Four of these, 160,000 a year, let a mower's floating outer shell sit on its posts and pull off by hand for service. Each post ends in a 10 mm ball on a neck of about 7.3 mm. The ball's centre lies 4 mm above the top of the shell's 3 mm deck, which has a 16 mm hole on the same axis. The joint must rock by about 7° when a hard bump pushes the shell back by its full 4 mm, and carry a quarter of the shell's 13 N weight. When someone raises the shell, it has to hold a pull of 9 N, so that the lift sensor acts before the ball lets go. It lives outdoors, in sun and wet grass.

The joint has to hold, rock and let go by hand, so I make the whole socket elastic. EPDM stands up to sun and rain.

A round cavity wraps the 10 mm ball. Below it the throat is 8.8 mm wide, so the rubber stretches by 1.2 mm to let the ball in or out. The neck keeps about 0.7 mm of room on each side there, enough for 7° of rocking, which takes about 0.4 mm. The pull-off force, at least 9 N, is to be tested.

A 3 mm high groove, 16 mm across, grips the deck's hole. Under the deck a 22 mm flange carries the upward push of the post; the 20 mm lip above keeps the socket in the deck when the shell is raised.

It is compression moulded in a tool that parts through the axis, then stripped off the ball-shaped core.

The part in CadQuery (millimetres):

```python
"""Ball socket, drawn upright on its own axis. Heights count from the ground under the mower: the top of the shell's deck lies at z = 190."""

import cadquery as cq

WALL = 3
THIN = 2.5
DECK_Z = 190
BALL_Z = 194
BALL_D = 10

r, under = BALL_D / 2 + 3, DECK_Z - WALL
socket = (
    cq.Workplane("XZ")
    .polyline([
        (r - 0.5, under - THIN),
        (r + 3, under - THIN),
        (r + 3, under),
        (r, under),
        (r, DECK_Z),
        (r + 2, DECK_Z),
        (r + 2, DECK_Z + 1),
        (r - 0.5, BALL_Z),
        (r - 2, BALL_Z + 5),
        (2.5, BALL_Z + 7.5),
        (0, BALL_Z + 7.5),
        (0, BALL_Z),
        (4.4, BALL_Z),
        (4.4, BALL_Z - 3.5),
        (5.2, under),
    ])
    .close()
    .revolve(360, (0, 0, 0), (0, 1, 0))
    .cut(cq.Workplane("XY").sphere(BALL_D / 2).translate((0, 0, BALL_Z)))
)

result = socket
```
